Behind a robot's bridge a 24 mm hose climbs to the moving head, and it needs a point on the beam to which a cable tie can hold it. The beam's top is flat, with an M4 thread 16 mm ahead of its rear edge, in a wall 4 mm thick. The hose passes about 12 mm behind that edge and tugs with up to 50 N as the head travels. The head's cover sweeps over the beam only 6 mm above it, from 45 mm ahead of the rear edge onward, so stay behind that line. One per robot, 60 a year.

A small angle is enough. I cut it by laser from 2 mm DC01 steel, 16 mm wide, bend it once and zinc plate it. The foot is 22 mm long and takes one M4 screw, 14 mm from the upright's outer face. That puts the upright 2 mm inside the beam's rear edge, next to the hose, and the foot's front end 24 mm from the edge, well behind the sweeping cover.

The upright is 20 mm high, with a 6 mm hole for the tie at 14 mm. A tug of 50 N there bends the root with 50 x 14 / (16 x 2² / 6) = 66 MPa, about half of what this soft steel bears before it yields.

CAD program (build123d, mm):

```python
"""Hose eye. x = 0 is the upright's outer face, 2 mm ahead of the beam's rear edge, and x points to the front; z = 0 is the beam's top."""

from math import radians, tan
from build123d import *

UP = (0, 0, 1)
FRONT = (1, 0, 0)
BACK = (-1, 0, 0)
RIGHT = (0, 1, 0)


def pair(half, middle=0):
    return (middle - half, middle + half)


CLEARANCE = {3: 3.4, 4: 4.5, 5: 5.5, 6: 6.6, 8: 9}
EYE = (16, 20, 22)
EYE_T = 2
EYE_SCREW = 14
CUT = Mode.SUBTRACT
HANGING = (Align.CENTER, Align.CENTER, Align.MAX)


def spot(way, level, point=(0, 0)):
    """A place on the face at `level` that looks along `way`; `point` gives the other two coordinates."""
    axis = [abs(w) for w in way].index(1)
    at = list(point)
    at.insert(axis, level)
    return Location(Plane(origin=at, x_dir=RIGHT if axis == 0 else FRONT, z_dir=way))


def spots(way, level, points):
    return [spot(way, level, point) for point in points]


def outline(*corners):
    """A polygon; a corner's third number rounds it."""
    with BuildSketch() as shape:
        Polygon(*[corner[:2] for corner in corners], align=None)
        for a, b, radius in [corner for corner in corners if len(corner) == 3]:
            fillet(shape.vertices().sort_by_distance((a, b, 0))[0], radius)
    return shape.sketch


def strip(t, *corners):
    """The section of bent sheet: the corners run along its outer face and turn left; a third number is the inner radius."""
    outer, inner = [], []
    for k, corner in enumerate(corners):
        legs = [(corners[j], corners[j + 1]) for j in (k - 1, k) if 0 <= j < len(corners) - 1]
        normals = [Vector(p[1] - q[1], q[0] - p[0]).normalized() for p, q in legs]
        shift = (normals[0] + normals[-1]) * (t / (1 + normals[0].dot(normals[-1])))
        outer.append((*corner[:2], *[r + t for r in corner[2:]]))
        inner.append((corner[0] + shift.X, corner[1] + shift.Y, *corner[2:]))
    return outline(*outer, *reversed(inner))


def prism(axis, span, sketch, mode=Mode.ADD):
    """Extrudes a sketch, drawn in the other two coordinates, along an axis."""
    plane, way = {"x": (Plane.YZ, FRONT), "y": (Plane.XZ, RIGHT), "z": (Plane.XY, UP)}[axis]
    extrude(Pos(Vector(way) * min(span)) * (plane * sketch), amount=abs(span[1] - span[0]), dir=way, mode=mode)


def drill(way, level, points, d, depth, point=False):
    """Holes; a blind one ends in the drill's 118 degree point."""
    with Locations(*spots(way, level, points)):
        Cylinder(d / 2, depth, align=HANGING, mode=CUT)
        if point:
            with Locations((0, 0, -depth)):
                Cone(0, d / 2, d / 2 / tan(radians(59)), align=HANGING, mode=CUT)


wide, high, foot = EYE
with BuildPart() as eye:
    prism("y", pair(wide / 2), strip(EYE_T, (0, high), (0, 0, EYE_T), (foot, 0)))
    drill(UP, EYE_T, [(EYE_SCREW, 0)], CLEARANCE[4], EYE_T)
    drill(BACK, 0, [(0, high - 6)], 6, EYE_T)

result = eye.part
```
